- Job: on the roof of a walking machine, hold the free rear end of one box bearer from its neighbour. The two carry an instrument box with tilt sensors, so they must not move against each other.
- Datum: midway between the bearers, at the height of their top faces.
- Neighbours: two parallel aluminium box-section bearers, each 40 mm wide and 80 mm high, with their tops level. Their facing sides are 370 mm apart. The shorter bearer ends where this piece meets it.
- Above: the instrument box's floor, 30 mm over the datum. Two of its round mounts, 40 mm across, stand on the middle of the bearers' tops, in line with this piece's front face, so their feet reach its joints.
- Load: the box weighs about 10 kg and stands on four mounts, so roughly 25 N comes from the one at the free end, plus the jolts of walking.
- Outdoors, rain and mud. The frame is welded and then painted.
- One a year.

The load is small; what counts is that the free bearer neither sags nor twists against the other. A closed section does both jobs, and a flat bar would be soft in twist. I use 6061-T6 box section, 40 x 80 x 3 mm, which welds to the aluminium bearers.

At 80 mm high it matches them, so the tops are flush and nothing rises toward the box's floor. The weld can run round all four sides of each end. On top it must be dressed flush, or the bead would lift the edges of the two mounts beside it.

The piece is sawn square to 370 mm, the gap between the bearers. Both ends are closed by the bearers' sides, so a 5 mm hole in the middle of the underside lets the hot air out during welding and drains condensation later.

CAD program (build123d, mm):

```python
"""Bearer tie, lying along X with Z up. The origin is the middle of the section, 40 mm below the brief's datum."""

import math
from typing import NamedTuple
from build123d import *

UP = (0, 0, 1)
BOTH = (-1, 1)


class Bore(NamedTuple):
    """A drilled hole. d is its finished size (a thread's core), depth its full-size length, sink its countersink."""
    at: tuple
    along: tuple
    d: float
    depth: float
    tap: float = 0
    pitch: float = 0
    thread: float = 0
    reamed: bool = False
    flat: bool = False
    sink: float = 0


class Tube(NamedTuple):
    """A sawn box section along X, centred; w across Y, h across Z. Both ends lean by slant."""
    w: float
    h: float
    wall: float
    length: float
    bores: tuple = ()
    r: float = 0
    slant: float = 0


BAR = 40
DEEP = 80
WALL = 3
TOP_BOX_FEET = (205, 225)


def vent(h, x=0):
    return (Bore((x, 0, -h / 2), UP, 5, WALL + 2),)


def member(w, h, length, wall=WALL):
    return Tube(w, h, wall, length, vent(h))


BEARER_TIE = member(BAR, DEEP, 2 * TOP_BOX_FEET[0] - BAR)


def drill(bores):
    """Sinks the holes into the part that is being built; a twist drill leaves its point."""
    for b in bores:
        steps = [(b.tap / 2, -1), (b.tap / 2, b.thread), (b.d / 2, b.thread)] if b.tap else [(b.d / 2, -1)]
        if b.sink:
            steps = [(b.sink / 2 + 1, -1), (b.d / 2, (b.sink - b.d) / 2)]
        tip = b.depth + (0 if b.flat else 0.3 * b.d)
        plane = Plane(origin=b.at, z_dir=b.along)
        with BuildSketch(Plane(origin=b.at, x_dir=plane.x_dir, z_dir=-plane.y_dir)) as half:
            Polygon((0, -1), *steps, (b.d / 2, b.depth), (0, tip), align=None)
        revolve(half.sketch, Axis(b.at, b.along), mode=Mode.SUBTRACT)


tube = BEARER_TIE

lean = math.tan(math.radians(tube.slant))
with BuildPart() as part:
    with BuildSketch(Plane.YZ):
        for inset, mode in ((0, Mode.ADD), (tube.wall, Mode.SUBTRACT)):
            if tube.r > inset:
                RectangleRounded(tube.w - 2 * inset, tube.h - 2 * inset, tube.r - inset, mode=mode)
            else:
                Rectangle(tube.w - 2 * inset, tube.h - 2 * inset, mode=mode)
    extrude(amount=tube.length / 2 + abs(lean) * tube.h, both=True)
    for s in BOTH if lean else ():
        split(bisect_by=Plane(origin=(s * tube.length / 2, 0, 0), z_dir=(-s, 0, s * lean)))
    drill(tube.bores)

result = part.part
```
